- Locates an exchangeable tool plate on an aluminium table, to a few hundredths of a millimetre.
- Table side: a round seat, 11.00 mm across and 4 mm deep, with a 0.3 mm lead-in at its mouth. The sleeve stays in it for good, also when tool plates are pulled off.
- Tool side: 11 H7 seats that take a sleeve standing 3 mm out of the table. Plates must go on and off by hand.
- An M6 screw passes through the middle into a thread below the seat.
- Plates are changed often, in dusty workshop air.
- 400 a year.

One outside diameter cannot be both tight and sliding, so there are two. The foot is ground to 11.03 mm, which presses into the table with 0.03 mm of interference. Above it the sleeve is 10.99 mm, which slides into an 11 H7 seat.

The foot is 3.7 mm long, so the larger diameter ends below the table's face and cannot jam a tool plate. Overall the sleeve is 7 mm long, 4 mm in and 3 mm out.

The 6.6 mm hole lets the M6 screw through without touching, so only the sleeve locates. That leaves a wall of 2.2 mm. Both outer ends have 0.5 mm chamfers, to start the press fit and to guide a plate on.

Steel resists the wear of repeated changes better than the table would. It is turned from free-cutting bar, ground and blackened.

The model, in build123d:

```python
"""Centring sleeve."""

import math
from build123d import *

DRILL_TIP = math.tan(math.radians(20))  # point of a 140 degree drill, per mm of radius
LEAD = 0.3
EDGE = 0.3  # broken edges
SLEEVE_D, SLEEVE_OUT, SLEEVE_IN, SLEEVE_CLEAR, SLEEVE_CHAMFER = 11, 3, 4, 6.6, 0.5
SLEEVE_TOP_D = SLEEVE_D - 0.01  # 11 g6, for the 11 H7 seat of a tool plate
SLEEVE_FOOT_D, SLEEVE_FOOT_L = SLEEVE_D + 0.03, SLEEVE_IN - LEAD  # the press fit ends below the table's face
UP = (Align.CENTER, Align.CENTER, Align.MIN)


def facing(at, way):
    """A place whose z points along way: out of the mouth of a hole, or up a screw."""
    return Plane(origin=at, z_dir=way).location


def mouths(points, way):
    return Locations(*[facing(p, way) for p in points])


def turned(profile, axis=Axis.Z):
    """A solid of revolution from (radius, place along the axis)."""
    with BuildPart() as body:
        with BuildSketch(Plane.XZ):
            Polygon(*(profile if axis == Axis.Z else [(x, r) for r, x in profile]), align=None)
        revolve(axis=axis)
    return body.part


def hole(*steps, lead=0.0, point=False):
    """A hole down from each current location, in steps of (diameter, depth), with a lead-in and a drill's point if asked for."""
    r = steps[0][0] / 2
    profile, level = [(0, 0), (r + lead, 0)], -lead
    for d, depth in steps:
        profile += [(d / 2, level)] * bool(level) + [(d / 2, -depth)]
        level = -depth
    add(turned(profile + [(0, level - point * steps[-1][0] / 2 * DRILL_TIP)]), mode=Mode.SUBTRACT)


def break_ends(part, axis, size=EDGE):
    """Chamfers the outlines of the two outermost faces along axis."""
    faces = part.faces().filter_by(axis).sort_by(axis)
    chamfer(faces[0].outer_wire().edges() + faces[-1].outer_wire().edges(), size)


with BuildPart() as sleeve:
    Cylinder(SLEEVE_TOP_D / 2, SLEEVE_IN + SLEEVE_OUT, align=UP)
    Cylinder(SLEEVE_FOOT_D / 2, SLEEVE_FOOT_L, align=UP)
    break_ends(sleeve, Axis.Z, SLEEVE_CHAMFER)
    with mouths([(0, 0, SLEEVE_IN + SLEEVE_OUT)], (0, 0, 1)):
        hole((SLEEVE_CLEAR, SLEEVE_IN + SLEEVE_OUT), lead=LEAD)

result = sleeve.part
```
